Two of these close the ends of a magnet cartridge and guide it along a polished 16.6 mm stainless tube. The cartridge's sleeve is 25 mm inside, 27.2 mm outside and 45.4 mm long; the magnet stack in its middle is 23 mm long and pushes outward with 13 N. Steel rings in the stack have a 17.3 mm bore and must never reach the tube; they can shift 0.075 mm in the sleeve. The whole cartridge runs between two washers 49 mm apart, needs a little end play and pushes on either washer with up to 137 N through this part. A rubber scraper, 22 mm across its seat and 3.5 mm long, belongs at each outer end. Speed is 400 mm/s, with grease and some dust. Yearly need: 6,000.

The ring slides on the tube and keeps steel off it, so I turn it from acetal. Bore, pilot and press land are cut in one chucking to stay concentric.

The bore is 16.7 mm, 0.05 mm clear of the tube all round. The steel rings start 0.35 mm clear and can lose 0.05 and 0.075, so 0.225 mm remains.

Outside, a 24.94 mm pilot enters the sleeve freely. A land of 25.08 mm, 3 mm long, then presses in and holds against the magnets. A flange 1.5 mm thick matches the sleeve's 27.2 mm. At 12.9 mm long, two rings and the stack make 48.8 mm, which leaves 0.2 mm between the washers. The end face passes the 137 N at under 1 MPa. The flanged end has a pocket 22 mm wide and 3.5 mm deep for the scraper.

The part in CadQuery (millimetres):

```python
"""Outer wear ring. It lies against the stack at z = 0, closes the sleeve, and holds the scraper in its flanged end."""

import cadquery as cq

TUBE_D = 16.6
BLOCK_L = 60
LEAD_IN = 0.5
SMALL_CHAMFER = 0.3
CENTRE_BORE_D = 28
CLIP_GROOVE_W = 1.3
CLIP_EDGE = 2.1
SPACER_T = 2  # +-0.02, ground on both faces
SPACER_PLAY = 0.1  # so that the circlip always finds its groove
SPACER_SEAT_DEPTH = CLIP_EDGE + CLIP_GROOVE_W + SPACER_PLAY + SPACER_T
MAGNETS = 3
MAGNET_T = 5  # +-0.05, ground as sold
YOKE_T = 2  # +-0.02, ground on both faces
POLE_PITCH = MAGNET_T + YOKE_T
STACK_L = MAGNETS * POLE_PITCH + YOKE_T
SLEEVE_ID = 25
SLEEVE_D = CENTRE_BORE_D - 0.8  # it floats, so that the tube takes no payload
SLEEVE_PLAY = 0.2  # endways; 0.6 with the spacers against their circlips, of which all tolerances together take 0.5
CARTRIDGE_L = BLOCK_L - 2 * SPACER_SEAT_DEPTH - SLEEVE_PLAY  # the outer stack and its two wear rings, closed in the sleeve
RING_FLANGE_T = 1.5
OUTER_RING_D = SLEEVE_ID - 0.06
OUTER_RING_LAND = (SLEEVE_ID + 0.08, 3)  # diameter, length; pressed into the sleeve, it holds the magnets in
OUTER_RING_ID = TUBE_D + 0.1
OUTER_RING_L = (CARTRIDGE_L - STACK_L) / 2
SCRAPER_SEAT_D = 22
SCRAPER_L = 3.5


def rims(part, radius):
    return part.edges("%CIRCLE").filter(lambda e: abs(e.radius() - radius) < 1e-4)


def outer_ring_outline():
    """Pilot, press land and flange, as (radius, z) points."""
    land_d, land_l = OUTER_RING_LAND
    flange = OUTER_RING_L - RING_FLANGE_T
    return [(OUTER_RING_D / 2 - SMALL_CHAMFER, 0), (OUTER_RING_D / 2, SMALL_CHAMFER), (OUTER_RING_D / 2, flange - land_l - LEAD_IN),
            (land_d / 2, flange - land_l), (land_d / 2, flange), (SLEEVE_D / 2, flange), (SLEEVE_D / 2, OUTER_RING_L)]


ring = (
    cq.Workplane("XZ")
    .polyline([(0, 0), *outer_ring_outline(), (0, OUTER_RING_L)])
    .close()
    .revolve(360, (0, 0), (0, 1))
    .faces(">Z")
    .workplane(origin=(0, 0, OUTER_RING_L))
    .cboreHole(OUTER_RING_ID, SCRAPER_SEAT_D, SCRAPER_L)
    .faces(">Z")
    .edges()
    .chamfer(SMALL_CHAMFER)
)
ring = rims(ring, OUTER_RING_ID / 2).chamfer(SMALL_CHAMFER)

result = ring
```
